Inside the dry, sealed base of a robot, a bundle of loose wires about 13 mm thick comes down the swivel axis and needs a fixed point, so that its twisting by 170° each way stays above that point. Take the flat underside of the plate overhead as datum, with x = 0 on the axis: two M4 threads, 7.8 mm deep, lie at x = −21, y = ±7; the bundle is to be tied 52 mm below the plate with its centre at x = −4.4, and a motor fills the space from x = 12 onward. Only the bundle's weight and twist load the part, of which 3,000 a year are wanted.

A bent angle does this with one laser cut and one bend, in 2 mm DC01, zinc-plated. The leg's outer face stands at x = −11, so a 13 mm bundle lies against it with its centre where it is wanted, well clear of the motor.

The foot points away from the bundle and ends at x = −27. Its two 4.5 mm holes lie 10 mm from the leg's face, which keeps the M4 heads off the 2 mm inside bend. The bracket is 24 mm wide, enough for two screws 14 mm apart, which stop it from turning with the wires.

At 52 mm a notch 5 mm high on each side leaves a neck 10 mm wide. The cable tie goes round it and can't slide up or down. The leg runs on to 60 mm, so a full-width head stands beyond the tie.

CAD program (CadQuery, mm):

```python
"""Base bracket, drawn upside down: z = 0 is the underside of the plate overhead, and z counts downward from it."""

import math
import cadquery as cq

CLEARANCE = {3: 3.4, 4: 4.5, 5: 5.5, 6: 6.6, 8: 9}
BRACKET_SCREWS = [(-21, -7), (-21, 7)]
SHEET, SHEET_BEND = 2, 2
BRACKET_LEG = -11
BRACKET_FOOT = -27
BRACKET_WIDE = 24
TIE_NECK = 10
BASE_BRACKET_HIGH, BASE_TIE, TIE_NOTCH = 60, 52, 5


def angle(leg, foot, high, wide, screws, m, tie):
    """A bent bracket: its foot lies on z = 0 and ends at x = foot, the outside of its leg stands at x = leg. A cable tie goes round the neck."""
    way = math.copysign(1, foot - leg)
    inside = leg + way * SHEET
    notches = (
        cq.Sketch()
        .push([(-(wide + TIE_NECK) / 2, tie), ((wide + TIE_NECK) / 2, tie)])
        .rect(wide, TIE_NOTCH)
        .reset()
        .vertices()
        .fillet(1)
    )
    return (
        cq.Workplane("XZ")
        .polyline([(leg, 0), (foot, 0), (foot, SHEET), (inside, SHEET), (inside, high), (leg, high)])
        .close()
        .extrude(wide / 2, both=True)
        .edges(cq.selectors.NearestToPointSelector((inside, 0, SHEET)))
        .fillet(SHEET_BEND)
        .edges(cq.selectors.NearestToPointSelector((leg, 0, 0)))
        .fillet(SHEET_BEND + SHEET)
        .copyWorkplane(cq.Workplane("XY", origin=(0, 0, SHEET)))
        .pushPoints(screws)
        .hole(CLEARANCE[m], SHEET)
        .cut(cq.Workplane("YZ", origin=(leg, 0, 0)).placeSketch(notches).extrude(SHEET, both=True))
    )


BASE_BRACKET = (BRACKET_LEG, BRACKET_FOOT, BASE_BRACKET_HIGH, BRACKET_WIDE, BRACKET_SCREWS, 4, BASE_TIE)

result = angle(*BASE_BRACKET)
```
